Job: lead spray liquid out of the floor of a drone's tank, into a hose connection that can be unscrewed for cleaning.

Datum: the tank's flat underside.
- Tank: HDPE, 3 mm wall, with a 16 mm hole.
- Below: a screw cap with an M22 × 1.5 inside thread, 28 mm across. It presses a flat gasket (12 mm inside, 20 outside) on the spigot's lower end, and its rim reaches 10.3 mm up from that end.
- Flow: 1.5 l/min, drawn by a pump.
- The tank's joint has to stay tight through hard landings and years of unscrewing. Pressure is only 0.05 bar.
- It handles fertiliser and pesticides, and 300 are needed a year.

Unscrewing the cap twists this part every time, so I don't want a seal between it and the tank. It is welded on by spinning, and must therefore be HDPE like the tank. 300 a year are turned from bar.

A flange 32 mm across and 2.5 thick gives the weld a ring 8 mm wide round the 16 mm hole. A pilot of 15.9 mm stands 3 mm into the hole and centres it.

Below the flange are 11.5 mm, so the cap's rim, at 10.3, stops 1.2 mm short and all its force goes into the gasket. The thread covers the lower 9 mm; the rest is a groove of 19.8 mm diameter, where the threading tool runs out.

The bore is 10 mm. At 1.5 l/min the liquid moves at 0.3 m/s, so the pump's suction hardly notices it, and the lower face stays wide enough for the whole gasket.

CAD program (OpenSCAD, mm):

```openscad
// Outlet spigot. Origin on its lower end.

$fn = 96;

LEAD_IN = 0.5;
TANK_WALL = 3;
TANK_ROWS = [[-43, 150, 134, 140], [-127, 170, 143, 152], [-199, 58, 52, 54]];  // the tank's shape; z, like SPIGOT_Z, counts from the tank's top, and only the last one, its underside, is used here
PILOT_PLAY = 0.1;
// thread M22 x 1.5
SPIGOT_D = 22;
SPIGOT_PITCH = 1.5;
SPIGOT_Z = -213;
SPIGOT_BORE = 10;
SPIGOT_L = TANK_ROWS[len(TANK_ROWS) - 1][0] - SPIGOT_Z;
SPIGOT_FLANGE_D = 32;
SPIGOT_FLANGE_T = 2.5;
SPIGOT_HOLE = 16;
SPIGOT_RELIEF_D = 19.8;
SPIGOT_RELIEF_W = 2.5;

under_flange = SPIGOT_L - SPIGOT_FLANGE_T;
thread_l = under_flange - SPIGOT_RELIEF_W;
pilot_r = (SPIGOT_HOLE - PILOT_PLAY) / 2;
top = SPIGOT_L + TANK_WALL;

module spigot() {
    rotate_extrude()
        polygon([
            [SPIGOT_BORE / 2, 0],
            // thread
            [SPIGOT_D / 2 - SPIGOT_PITCH / 2, 0],
            [SPIGOT_D / 2, SPIGOT_PITCH / 2],
            [SPIGOT_D / 2, thread_l],
            // relief
            [SPIGOT_RELIEF_D / 2, thread_l],
            [SPIGOT_RELIEF_D / 2, under_flange],
            // flange
            [SPIGOT_FLANGE_D / 2, under_flange],
            [SPIGOT_FLANGE_D / 2, SPIGOT_L],
            // pilot
            [pilot_r, SPIGOT_L],
            [pilot_r, top - LEAD_IN],
            [pilot_r - LEAD_IN, top],
            [SPIGOT_BORE / 2, top]
        ]);
}

spigot();
```
